Each of the four wheels of a pool robot is kept on its fixed stub by one of these, so 80,000 are needed a year. With z = 0 at the stub's end and z outward, the acetal wheel's hub ends at z = -0.3 and measures 30.3 mm inside and 35.8 mm outside. The stub's end has a 9.8 mm recess, 1.7 mm deep, with a flat 4.1 mm from the axis, and a central hole for an ST4.2 screw. The wheel's cover begins at z = 5.2, and the screw's head, 8 mm wide and 3.4 mm high, must stay under it. The worst thrust comes when the robot, weighing 200 N full of water, is dragged sideways over paving: 25 N a wheel. The hub rubs on this part in sandy pool water.

HDPE slides well on acetal in water and needs no grease. The shape is a simple moulding, parted at the middle of its rim.

The disc is 38 mm across, so it covers the whole end of the hub. Over that ring of 285 mm² the 25 N are only 0.09 MPa, and wear rather than strength is what matters. It is 2.4 mm thick and stands 0.3 mm clear of the hub, so the wheel turns freely.

A 9.6 mm boss, 1.5 mm long, enters the stub's recess. Its flat keys the disc there, so a rubbing wheel cannot turn it and work the screw loose.

The screw's head sits in a counterbore 1 mm deep. Its top then comes to z = 4.8, which is 0.4 mm under the cover, and 2.9 mm of plastic remain below the head.

The part in CadQuery (millimetres):

```python
"""Retaining disc. A flat keys it to its stub. The stub's end, z = 0 in the brief, lies at z = 42.3 here; z points outward."""

import cadquery as cq

CLEAR = 4.5
STUB_END = 42.3
THRUST_R = 19


def level(z):
    return cq.Workplane("XY", origin=(0, 0, z))


disc = level(STUB_END).circle(THRUST_R).extrude(2.4)

key = (
    cq.Sketch()
    .circle(4.8)
    .push([(0, 5)])
    .rect(10, 2, mode="s")
)
disc = disc.union(level(STUB_END).placeSketch(key).extrude(-1.5))

disc = disc.faces(">Z").workplane().cboreHole(CLEAR, 2 * 4.3, 1)

result = disc
```
